- Carries 8 W from a drone's video radio to the air under the hull.
- Datum: centre of the radio's contact pad, on the flat underside of the belly; y is the flight direction.
- The radio's pad, 50 x 36 mm, comes through a window and ends flush with the belly.
- Four M3 screws come down from inside at x ±35.75, y ±18, and stand 3.5 mm out of the belly.
- Room: 140 mm wide between two camera hangers. A sprung camera plate lies 25 mm below the belly and may rise 5 mm.
- Rain and rotor wash; 500 a year.

Fins that run along the flight direction have the same section all the way, so an extruded 6063 bar, sawn to 50 mm, gives them without machining.

- Fifteen fins, 15 mm high and 1.5 mm thick, stand on a 3 mm base. With the base between them they offer about 0.027 m². At 10 W/m²K, a light air flow, 8 W warms them by some 30 K.
- Total depth is 18 mm, which stays clear of the camera plate at its highest.
- The pitch is 6.5 mm. This puts the four screw positions midway between fins, where a drill and tap can reach the base.
- The 3 mm base gives each M3 screw six turns of thread, so no nuts are needed under the belly.
- The 5 mm gaps are a third of the fins' height, which is easy for the die.

The part in CadQuery (millimetres):

```python
"""Heat sink."""

import cadquery as cq

RADIO_SCREWS = (71.5, 36)
FINS, FIN_PITCH, FIN_T, FIN_H, SINK_BASE, SINK_L = 15, 6.5, 1.5, 15, 3, 50

result = (
    cq.Workplane("XY")
    .rect((FINS - 1) * FIN_PITCH + FIN_T, SINK_L)
    .extrude(-SINK_BASE)
    .faces("<Z")
    .workplane()
    .rarray(FIN_PITCH, 1, FINS, 1)
    .rect(FIN_T, SINK_L)
    .extrude(FIN_H)
    .faces(">Z")
    .workplane()
    .rect(*RADIO_SCREWS, forConstruction=True)
    .vertices()
    .hole(3, SINK_BASE)
)
```
